A 60 kg benchtop machine travels bolted to its crate floor. One tab at each rubber foot makes that connection and stays on in use.

Datum: the foot's screw axis, at the underside of the machine's floor plate; outward is positive.
- The plate's underside is 15 mm above the bench or crate floor. Its edge is at +22.
- The foot is 28 mm across and 13 mm high. Its M5 screw passes through the tab into the plate.
- The plate has an M4 thread at -22.
- The crate's M8 bolt stands at +36.
- The feet carry the weight. The tabs take 1 g sideways, 150 N each.
- The tab must not touch the bench in use.
- Indoor use, handled by dealers; 1,600 a year.

The foot is 13 mm high under a plate at 15 mm, which leaves exactly 2 mm for the tab. I use 2 mm stainless 304, laser-cut and bent twice, which needs no coating at the cut edges.

The upper leg lies between foot and plate, held by the foot's M5 screw and an M4 screw 22 mm inboard, so it can't swing. The step comes down at 18 to 20 mm, clear of the foot's 14 mm radius and inside the plate's edge. The lower leg ends 2.5 mm above the bench, to be checked under load, with a 9 mm bolt hole.

A gap of 0.5 mm would be too small. A quarter of the weight, 150 N, rests on some 500 mm² of rubber; at a modulus of about 5 MPa the foot sinks by 150 x 13 / (500 x 5) = 0.8 mm, and the tab would touch the bench. From 2.5 mm, 1.7 mm remains. In the crate, an M8 washer 1.6 mm thick goes under the leg, so that the bolt doesn't bend it down.

Sideways, 150 N acts 10.5 mm below the upper leg: 1,575 N mm. At the foot's hole, 24.5 mm of width remains, so the stress is 1,575 / (24.5 x 2² / 6) = 96 MPa, below the roughly 205 MPa yield. The outer corners are rounded to 4 mm, since they stick out where hands pass.

The model, in build123d:

```python
"""Shipping tab. Its origin is the foot's screw, on the floor plate's underside."""

from build123d import *

UP = (0, 0, 1)
CLEAR = {2: 2.4, 2.5: 2.9, 3: 3.4, 4: 4.5, 5: 5.5}  # ISO 273 medium


def spot(point, way=UP, x=None):
    """A place whose z points along way."""
    return Plane(origin=point, z_dir=way, x_dir=x).location


FLOOR_Z = 15
WALL_R = 2
TAB_T, TAB_W, TAB_SCREW, TAB_STEP, TAB_OUT = 2, 30, -22, 20, 46  # from the foot's middle


def drill(points, way, d, depth, lead=0):
    """Holes from a face that looks along way, with a chamfer of lead at the mouth."""
    with Locations(*[spot(p, way) for p in points]):
        Cylinder(d / 2, depth, align=(Align.CENTER, Align.CENTER, Align.MAX), mode=Mode.SUBTRACT)
        if lead:
            Cone(d / 2, d / 2 + lead, lead, align=(Align.CENTER, Align.CENTER, Align.MAX), mode=Mode.SUBTRACT)


def outline(points, plane=Plane.XY, radius=0):
    """A polygon; radius rounds all corners, or a third number rounds that one."""
    corners = [(*p, radius)[:3] for p in points]
    if sum(a[0] * b[1] - b[0] * a[1] for a, b in zip(corners, corners[1:] + corners[:1])) < 0:
        corners.reverse()
    with BuildSketch(plane) as sketch:
        Polygon(*[c[:2] for c in corners], align=None)
        for x, y, r in corners:
            if r:
                fillet(sketch.vertices().sort_by_distance((x, y, 0))[0], r)
    return sketch.sketch


def bent(points, t, r, plane):
    """The section of a folded sheet: points follow one face, the metal lies to their left, r is the inner radius."""
    ways = [(Vector(b) - Vector(a)).normalized() for a, b in zip(points, points[1:])]
    near, far = [], []
    for p, a, b in zip(points, ways[:1] + ways, ways + ways[-1:]):
        q = Vector(p) + Vector(-a.Y - b.Y, a.X + b.X) * (t / (1 + a.dot(b)))
        turn = a.cross(b).Z
        radii = (0, 0) if abs(turn) < 1e-9 else (r + t, r) if turn > 0 else (r, r + t)
        near.append((*p, radii[0]))
        far.append((q.X, q.Y, radii[1]))
    return outline(near + far[::-1], plane)


with BuildPart() as tab:
    drop = 2.5 - FLOOR_Z  # the foot sinks by 0.8 under the machine's weight
    extrude(bent([(TAB_SCREW - 8, -TAB_T), (TAB_STEP - TAB_T, -TAB_T), (TAB_STEP - TAB_T, drop), (TAB_OUT, drop)], TAB_T, WALL_R, Plane.XZ), TAB_W / 2, both=True)
    fillet(tab.edges().filter_by(Axis.Z).group_by(Axis.X)[-1], 4)
    drill([(0, 0, 0)], UP, CLEAR[5], TAB_T)
    drill([(TAB_SCREW, 0, 0)], UP, CLEAR[4], TAB_T)
    drill([(TAB_OUT - 10, 0, 0)], UP, 9, FLOOR_Z)  # crate bolt M8

result = tab.part
```
